Thirty a year: the cover over the electronics in the back of a prosthetic hand. Origin at the middle of the wrist seam, z up the hand, x toward the thumb, y toward the back.

The hand's skin runs from x −39 to 33 at the wrist to −48 to 31 at z = 43. Its back lies at y = 22 up to z = 52 and falls to 16.5 at z = 76. Below the seam the skin narrows to x −30.5 to 33 at z = −18, where the forearm begins. M3 threads wait at (−23.25, 11.7, 70.5), (9.75, 11.7, 70.5) and (15, 19.5, −10), all facing back, and at (−44.7, 4, 23), facing −x.

The circuit board's outer face is at y = 15.7. A 3.5 mm push button at x 11, z 23 ends at y = 25.2 and must not be pressed by accident. A lamp sits at x 8.5, z 12.5. A USB plug, 10.6 × 8.5 mm, enters from −x at z = 18. Motor drivers near z = 50 need air. The cover bears no grip load, only handling.

The cover follows the skin 0.4 mm away with a 2.1 mm wall, enough for a piece that is only handled. On the little-finger side it wraps round the palm to y = −2, where the side screw holds it.

Bosses 8.6 mm wide reach in to the thread seats, and the two upper screw heads are sunk. The button passes a 4.4 mm hole inside a rim that stands 0.7 mm higher than its end, so a flat surface cannot press it. A 3.2 mm hole takes a light pipe for the lamp. Seven slots, 16 × 1.8 mm, lie over the motor drivers, and a 12 mm notch in the edge clears the USB plug.

It is printed in PLA filament, upright on its wrist edge in 0.15 mm layers. That keeps the visible face smooth; only the bosses and the upper edge of the USB notch need support.

CAD program (CadQuery, mm):

```python
"""Back cover."""

import math
import cadquery as cq

WRIST_ROWS = [(-18, -30.5, 33, -24.5, 22, 2.5, 2.7, 0), (-10, -34, 33, -24.5, 22, 2.7, 3.1, 0), (0, -39, 33, -25, 22, 3, 3.6, 0)]
PALM_ROWS = [
    (0, -39, 33, -24, 22, 3, 3.6, 0, 0),
    (4, -41, 33, -27.5, 22, 3.4, 3.6, 0, 0),
    (13, -44, 32.5, -31.5, 22, 4, 3.6, 0, 0),
    (23, -46, 32, -31.5, 22, 4.2, 3.6, 0, 3.2),
    (35, -47.5, 31.5, -31.5, 22, 4.2, 3.6, 0, 4.3),
    (43, -48, 31, -30.7, 22, 4.2, 3.6, 0, 4.7),
    (52, -48, 31, -29, 22, 4, 3.6, 0, 5),
    (63, -47.5, 31, -26.5, 21, 3.9, 3.6, -1, 3.7),
    (70, -47.5, 31.5, -24.7, 19.2, 3.8, 3.6, -2.5, 1.5),
    (76, -48, 32, -22.5, 16.5, 3.7, 3.7, -4, 0),
    (83, -48.5, 32.5, -18, 12.8, 3.8, 3.9, -5, 0),
    (90, -48.5, 33, -12.5, 6.3, 4, 4.4, -4.5, 0),
    (93.5, -48.5, 33, -8.5, 3.4, 4, 4.4, -3, 0),
    (95.5, -48, 32.5, -5, 2.5, 4, 4.4, -1.5, 0),
]
LIP = 0.1  # gap between the cover's lower edge and the forearm
ROD_PITCH, BAY_X = 16.5, -6.75  # the four finger actuators
CASE_W = 21.5
CASE_T = 15
PLAY = 0.2
ROD_Y = -2.5
BAY_TOP = ROD_Y - CASE_T / 2 + CASE_W + PLAY
BAY_W = 3 * ROD_PITCH + CASE_T + 2 * PLAY
CLEAR_D = 3.4
HEAD_SEAT_D = 6.2
GRIP = 4  # what an M3 x 8 passes before its insert
TRAY_T = 2.4
BOARD_W = 56
BOARD_T = 1.6
BOARD_Y = BAY_TOP + TRAY_T
BOARD_FACE = BOARD_Y + BOARD_T
USB_Z = 18  # socket on the little finger's edge
BUTTON_AT, LAMP_AT = (11, 23), (8.5, 12.5)  # x, z
COVER_GAP, COVER_T = 0.4, 2.1
COVER_TOP, COVER_R, COVER_EDGE_X, COVER_EDGE_Y = 79, 15, 33.5, 13
SKIRT_Y, SKIRT_Z = -2, (54, 64)  # on the little finger's side it reaches round the palm, and sweeps back between these heights
COVER_SCREWS = [(BAY_X - ROD_PITCH, 70.5), (BAY_X + ROD_PITCH, 70.5)]  # x, z
COVER_WRIST_SCREW = (15, 19.5, -10)  # its seat on the wrist adapter
COVER_SIDE_SCREW = (-44.7, 4, 23)  # its seat on the palm
BOSS_D = 8.6
USB_WINDOW, USB_FLOOR = 12, BOARD_FACE - 3.4  # for the largest body of a USB Micro-B plug, 10.6 x 8.5
BUTTON_HOLE_D = 4.4
PIPE_D = 3
GUARD_D, GUARD_OVER, GUARD_DEEP = 10, 0.7, 1.8  # a rim round the button, which stands over it
VENTS, VENT_PITCH, VENT, VENT_Z = 7, 5, (16, 1.8), 50  # over the motor bridges
TACT_H = 9.5


def oval(x0, x1, y0, y1, front, back, mid, count=24):
    """A section from x0 to x1 and y0 to y1, widest at y = mid. front, back: 2 is an ellipse, 4 nearly square."""
    points = []
    for k in range(count):
        u, v = -math.sin(math.tau * k / count), math.cos(math.tau * k / count)
        full, depth = (back, y1 - mid) if v > 0 else (front, mid - y0)
        r = (abs(u) ** full + abs(v) ** full) ** (-1 / full)
        points.append(cq.Vector((x0 + x1) / 2 + (x1 - x0) / 2 * r * u, mid + depth * r * v, 0))
    return cq.Wire.assembleEdges([cq.Edge.makeSpline(points, periodic=True, parameters=list(range(count + 1)))])


def even(rows, count, weight=1.0):
    """Rows at even steps, on curves that pass through the given ones and never overshoot them."""
    steps = [math.hypot(b[0] - a[0], weight * max(abs(v - u) for u, v in zip(a[1:5], b[1:5]))) for a, b in zip(rows, rows[1:])]
    rates = [[(v - u) / h for u, v in zip(a, b)] for a, b, h in zip(rows, rows[1:], steps)]
    slopes = [rates[0], *([2 * p * q / (p + q) if p * q > 0 else 0 for p, q in zip(a, b)] for a, b in zip(rates, rates[1:])), rates[-1]]
    out = []
    for i in range(count):
        s, k = i * sum(steps) / (count - 1), 0
        while k < len(steps) - 1 and s > steps[k]:
            s, k = s - steps[k], k + 1
        t, h = s / steps[k], steps[k]
        ends = zip(rows[k], rows[k + 1], slopes[k], slopes[k + 1])
        out.append([(1 + 2 * t) * (1 - t) ** 2 * a + t * (1 - t) ** 2 * h * p + t * t * (3 - 2 * t) * b + t * t * (t - 1) * h * q for a, b, p, q in ends])
    return out


def grown(row, by):
    """A row's section, larger all round."""
    z, x0, x1, y0, y1, *form = row
    return oval(x0 - by, x1 + by, y0 - by, y1 + by, *form).moved(cq.Location(cq.Vector(0, 0, z)))


def sections(rows, count, by=0.0):
    return [grown(row, by) for row in even(rows, count)]


def seat(point, outward):
    """A frame on a face, z pointing out of it."""
    return cq.Plane(point, (0, 0, 1), outward)


def make_back_cover():
    rows = [(z, x0, x1, -30, y1, max(front, back), back, mid) for z, x0, x1, _, y1, front, back, mid, *_ in WRIST_ROWS[:-1] + PALM_ROWS[:-3]]

    room = cq.Workplane(obj=cq.Solid.makeLoft(sections(rows, 16, COVER_GAP)))
    for place in COVER_SEATS[:-1]:
        room = room.cut(cq.Workplane(place).circle(BOSS_D / 2).extrude(14))
    x, y, z = COVER_SIDE_SCREW
    room = room.cut(cq.Workplane("XY", origin=(x - 3, y - 3, z)).box(6, 16, BOSS_D))

    cover = cq.Workplane(obj=cq.Solid.makeLoft(sections(rows, 16, COVER_GAP + COVER_T)))
    cover = cover.union(cq.Workplane(COVER_SEATS[-1]).workplane(offset=GRIP).circle(HEAD_SEAT_D / 2 + 0.4).extrude(-2.5))
    guard_top = BOARD_FACE + TACT_H + GUARD_OVER
    guard = cq.Solid.makeCone(
        GUARD_D / 2 + 4, GUARD_D / 2 + 1, 3.5, cq.Vector(BUTTON_AT[0], guard_top - 3.5, BUTTON_AT[1]), cq.Vector(*BACK)
    )
    dish = cq.Solid.makeCone(
        GUARD_D / 2 - 1.5, GUARD_D / 2, GUARD_DEEP, cq.Vector(BUTTON_AT[0], guard_top - GUARD_DEEP, BUTTON_AT[1]), cq.Vector(*BACK)
    )
    cover = cover.union(guard).cut(dish).cut(room)

    # outline, seen from behind
    bottom = rows[0][0] + LIP
    outline = (
        cq.Workplane("XY", origin=(BAY_X - 1, 0, bottom))
        .box(88, 80, COVER_TOP - bottom, centered=(True, True, False))
        .edges("|Y")
        .edges(">Z")
        .fillet(COVER_R)
    )
    cover = cover.intersect(outline)
    cover = cover.cut(cq.Workplane("XY", origin=(0, SKIRT_Y - 20, 30)).box(140, 40, 140))

    # the skirt's sweep
    sweep = (
        cq.Workplane("YZ", origin=(BAY_X - BAY_W / 2 + 6, 0, 0))
        .polyline([
            (2 * SKIRT_Y - COVER_EDGE_Y, 2 * SKIRT_Z[0] - SKIRT_Z[1]),
            (COVER_EDGE_Y, SKIRT_Z[1]),
            (COVER_EDGE_Y, 90),
            (2 * SKIRT_Y - COVER_EDGE_Y, 90),
        ])
        .close()
        .extrude(-30)
        .edges("|X")
        .edges(">Y")
        .edges("<Z")
        .fillet(10)
    )
    cover = cover.cut(sweep)
    cover = cover.cut(
        cq.Workplane("XY", origin=(BAY_X + BAY_W / 2 - 6, COVER_EDGE_Y - 15, 30)).box(30, 30, 120, centered=(False, True, True))
    )
    cover = cover.cut(cq.Workplane("XY", origin=(COVER_EDGE_X, 0, 30)).box(30, 60, 120, centered=(False, True, True)))

    for place in COVER_SEATS:
        cover = cover.cut(cq.Workplane(place).circle(CLEAR_D / 2).extrude(GRIP + 0.5, both=True))
        cover = cover.cut(cq.Workplane(place).workplane(offset=GRIP).circle(HEAD_SEAT_D / 2).extrude(14))

    face = cq.Workplane("XZ", origin=(0, BOARD_FACE, 0))
    cover = cover.cut(face.moveTo(*BUTTON_AT).circle(BUTTON_HOLE_D / 2).extrude(-15))
    cover = cover.cut(face.moveTo(*LAMP_AT).circle((PIPE_D + PLAY) / 2).extrude(-15))
    vents = (
        cq.Workplane("XZ", origin=(BAY_X, BOARD_FACE, VENT_Z))
        .rarray(VENT_PITCH, VENT_PITCH, VENTS, 1)
        .slot2D(*VENT, 90)
        .extrude(-15)
    )
    cover = cover.cut(vents)

    # a notch in the corner for the USB plug
    notch = (
        cq.Workplane("XY", origin=(BAY_X - BOARD_W / 2 - 10, USB_FLOOR + 10, USB_Z))
        .box(20, 20, USB_WINDOW)
        .edges("|X")
        .fillet(1.5)
    )
    return cover.cut(notch)


BACK = (0, 1, 0)
COVER_SEATS = [*(seat((x, BAY_TOP, z), BACK) for x, z in COVER_SCREWS), seat(COVER_WRIST_SCREW, BACK), seat(COVER_SIDE_SCREW, (-1, 0, 0))]

result = make_back_cover()
```
